Upper half of a sliding switch carrier, two per product and 12,000 a year. Take the clamp screw's axis and the underside as datum.

Below lies a saddle, 25 x 11 mm, from x = -18.5 to 6.5. Two round pins, 2.6 mm thick and 2 mm high, stand up from it at x = -6.8, y = ±2.35, and should keep this piece from turning. An M2.5 pan-head screw at the origin, head 5 x 2.1 mm on a 6 x 0.5 mm spring washer, clamps both halves with 300 N.

A switch, 13 x 11 x 5.2 mm, sits on top at x = -12, held by a 2.2 mm thread-forming screw that reaches 6.3 mm below the switch; the saddle is open under it. The switch's 3.4 mm lead leaves towards +x, at half the switch's height, and must pass over the clamp screw. A metal stirrup, 11.1 mm inside, reaches 3 mm down past the switch. 5 to 60 °C, indoors.

The lead decides the shape: the clamp screw's head must lie below the switch. So the block is stepped. Its low end is 2 mm thick, and washer and head then end at 4.6 mm. The high end is 4.8 mm, so the switch and its lead pass over.

I mould it in glass-filled nylon, which is stiff under the clamp and takes the thread-forming screw directly. The pilot hole is 1.75 mm and goes right through, because the screw is longer than the block is high. A 4.4 mm mouth, 0.4 mm deep, takes the plastic that the first turn pushes up.

Two pockets from below, 7.4 mm wide, leave 2 mm of plastic above them and lessen sinking at the high end. They don't rule it out: between them 7.1 mm stays solid round the screw, the full 4.8 mm high, and can still sink a little or hold small voids. The switch covers the top there. The pocket at x = -6.8 also locates the block: the saddle's pins stand in its ends with 0.05 mm of play each. The block is 11 mm wide at its foot, so the stirrup slips over it.

CAD program (CadQuery, mm):

```python
"""Switch block A. The stepped block: the clamp screw bears on its low end, and the switch is screwed onto its high end."""

import cadquery as cq

DRAFT = 1
CAST_R = 0.8
WALL = 2
SLIDE_L, SLIDE_W, SLIDE_END, STEP_AT = 25, 11, 6.5, -3.6
STEP_LOW = 2
STEP_HIGH = 4.8
CLAMP_HOLE = 2.8
SEAT_X, SEAT_MOUTH_D, SEAT_MOUTH_DEPTH, SEAT_PILOT = -12, 4.4, 0.4, 1.75
PIN_X = -6.8
PIN_D = 2.6
SLIDE_CORE_W = 7.4
SLIDE_CORES = [(PIN_X, PIN_D + 0.2), (-16.2, 1.8)]  # middle and length
SLIDE_MID = SLIDE_END - SLIDE_L / 2


def rounded(length, width, radius):
    return cq.Sketch().rect(length, width).vertices().fillet(radius)


def cored(length, width, radius, depth, angle, floor=CAST_R):
    """A cast or moulded pocket with draft and a rounded floor, going up from z = 0."""
    pocket = (
        cq.Workplane("XY")
        .placeSketch(rounded(length, width, radius))
        .extrude(depth, taper=angle)
    )
    if floor:
        pocket = pocket.faces(">Z").edges().fillet(floor)
    return pocket


step = (
    cored(2 * SLIDE_W, 2 * SLIDE_W, 1, STEP_HIGH - STEP_LOW, DRAFT, 0.4)
    .rotate((0, 0, 0), (1, 0, 0), 180)
    .translate((STEP_AT + SLIDE_W, 0, STEP_HIGH))
)

block = (
    cq.Workplane("XY", origin=(SLIDE_MID, 0, 0))
    .placeSketch(rounded(SLIDE_L, SLIDE_W, 0.5))
    .extrude(STEP_HIGH, taper=DRAFT)
    .cut(step)
    .cut(cq.Workplane("XY").circle(CLAMP_HOLE / 2).extrude(STEP_LOW))
    .faces(">Z")
    .workplane(origin=(SEAT_X, 0, STEP_HIGH))
    .cboreHole(SEAT_PILOT, SEAT_MOUTH_D, SEAT_MOUTH_DEPTH)
)
for x, length in SLIDE_CORES:
    core = cored(length, SLIDE_CORE_W, 0.7, STEP_HIGH - WALL, DRAFT, 0.4)
    block = block.cut(core.translate((x, 0, 0)))

result = block
```
